People should see from the front and from the side where a cleaning robot is heading, so a single 8 mm LED of 0.5 W in its left front corner has to appear as a glowing band. The LED stands 2 mm out of the white cover, 127 mm above the floor, where the cover leans in by about 3 degrees towards its top and bends round the corner at a radius of about 150 mm; a sensor window ends at 117 mm and the cover's top edge begins to round off at about 160 mm. The part sits on the outside of that cover, meets splashes and knocks from trolleys, and is needed 1,000 times a year.

One small lamp has to light a long band, so the part must scatter light and leave air round the LED. I mould it in milky polycarbonate, which takes knocks better than acrylic.

It is a rounded strip about 146 mm long and 17 mm high that follows the corner, so it can be seen from ahead and from the side. Its lower edge stays just above the sensor window.

The outside is domed and stands 6 mm out at mid-height. With a 2.5 mm wall the hollow is 3.5 mm deep there, which leaves 1.5 mm over the tip of the LED.

That is too shallow for one LED to light the whole strip: the wall over it is 1.5 mm away and the ends are about 70 mm away, so the lens shows a bright spot with dark ends, and the need for a band isn't met. A deeper lens is no cure: for the ends to get even a quarter of the middle's light, the wall would have to stand at least 70 mm off the LED, in the way of the trolleys. Nor is a light guide, which wants its light fed in along its length, while this LED shines straight out at the middle.

I find no sure cure with the single LED of the brief, so the choice is the lead engineer's. I propose that the lamp's designer replace the LED by a flexible 12 V LED strip with a continuous glowing line (COB), 5 mm wide, at most 2 mm thick and about 125 mm long. The lens can stay as it is: stuck to the cover inside the hollow, the strip has 1.5 mm of air over it and about 3 mm on either side. Its leads run back beside it to the LED's hole, which is sealed round them; a strip 8 mm wide would cover that hole.

The back follows the cover, less 0.05 mm for glue, and its rim closes the hollow against splashes. No screw is needed.

The edges taper by 3 degrees towards the outside, so the strip leaves its mould straight although it is bent round the corner.

CAD program (build123d, mm):

```python
"""Left front lens. The origin is on the cover's outside at the LED, 127 above the floor; y points up and z out."""

import math
from functools import cache
from build123d import *

SKIN_HIGH = 1000
SKIN_HALF = (271, 245)
SKIN_FRONT = (-314, -265)
NOSE_FULL = (3.0, 2.05)  # 2 is an ellipse, 6 nearly square
NOSE_Y = -95  # the nose ends and the flat flank begins
BODY_TAIL = (167, (372, 346), (3.2, 4))  # waist, back, fullness
FLANK_DRAFT = 0.011  # the flanks lean in from the waist, so that front and rear covers leave their moulds
GLUE = 0.05
Z = Vector(0, 0, 1)


def quarter(half, waist, root, tip, full, inset):
    """Points from a flank round to the middle of the nose or tail."""
    points, deep = [], tip - root
    for k in range(13):
        c, s = math.cos(k * math.pi / 24), math.sin(k * math.pi / 24)
        r = (abs(c) ** full + s**full) ** (-1 / full)
        normal = Vector(abs(c) ** (full - 1) / half, s ** (full - 1) / deep).normalized()
        y = root + deep * r * s
        points.append(Vector((half - FLANK_DRAFT * abs(y - waist)) * r * c, y) - normal * inset)
    return points


def outline(z, inset=0, tail=BODY_TAIL, shrink=0, slope=0, at_z=None):
    """The skin's section at z, moved in by a wall (inset) or drawn smaller (shrink), and laid at at_z."""
    waist, back, full = tail
    rows = [(quarter(SKIN_HALF[i] - shrink, waist, NOSE_Y, SKIN_FRONT[i] + shrink, NOSE_FULL[i], inset),
             quarter(SKIN_HALF[i] - shrink, waist, waist, back[i] - shrink, full[i], inset)) for i in (0, 1)]
    ends = []
    for low, high in zip(*rows):
        side = [a + (b - a) * (z / SKIN_HIGH) for a, b in zip(low, high)]
        side = [(p.X, p.Y, (z if at_z is None else at_z) + slope * (p.Y - NOSE_Y)) for p in side]
        ends.append(side + [(-x, y, h) for x, y, h in side[-2::-1]])
    nose, rear = ends[0][::-1], ends[1]
    curve = lambda points: Edge.make_spline([Vector(p) for p in points], parameters=list(range(len(points))))
    return Wire([curve(nose), Edge.make_line(nose[-1], rear[0]), curve(rear), Edge.make_line(rear[-1], nose[0])])


@cache
def hull(inset=0, tail=BODY_TAIL):
    """All that lies inside the skin."""
    return Solid.make_loft([outline(z, inset, tail) for z in (-80, SKIN_HIGH + 120)], ruled=True)


@cache
def corner(z, end, share):
    """A plane on the skin of the left front (end 0) or rear corner, at a share of the way round that end."""
    edge = sorted(outline(z).edges().filter_by(GeomType.BSPLINE), key=lambda e: e.center().Y)[end]
    u = share if edge.position_at(0).X > 0 else 1 - share
    p, normal = edge.position_at(u), edge.tangent_at(u).cross(Z)
    normal *= math.copysign(1, normal.X)
    return Plane(origin=p, x_dir=Z.cross(normal), z_dir=normal)


LAMPS = {"front": corner(127, 0, 0.15), "rear": corner(190, 1, 0.25)}
LENS_SIZE, LENS_PROUD = (148, 20), 6


def lens_body(end, wall):
    """A domed strip round a corner, in its own place: z points out."""
    dome = Solid.make_loft([outline(LAMPS[end].origin.Z + rise, wall - out) for rise, out in ((-14, 0), (0, LENS_PROUD), (14, 0))])
    with BuildPart() as body:
        with BuildSketch(Plane.XY.offset(-35)):
            SlotOverall(*(size - 2 * wall for size in LENS_SIZE))
        extrude(amount=45, taper=3)
        add(LAMPS[end].location.inverse() * dome, mode=Mode.INTERSECT)
    return body.part


@cache
def lamp_strip(end):
    """A milky lens, hollow over its lamp."""
    with BuildPart() as lens:
        add(lens_body(end, 0))
        add(LAMPS[end].location.inverse() * hull(-GLUE), mode=Mode.SUBTRACT)
        add(lens_body(end, 2.5), mode=Mode.SUBTRACT)
    return lens.part


result = lamp_strip('front')
```
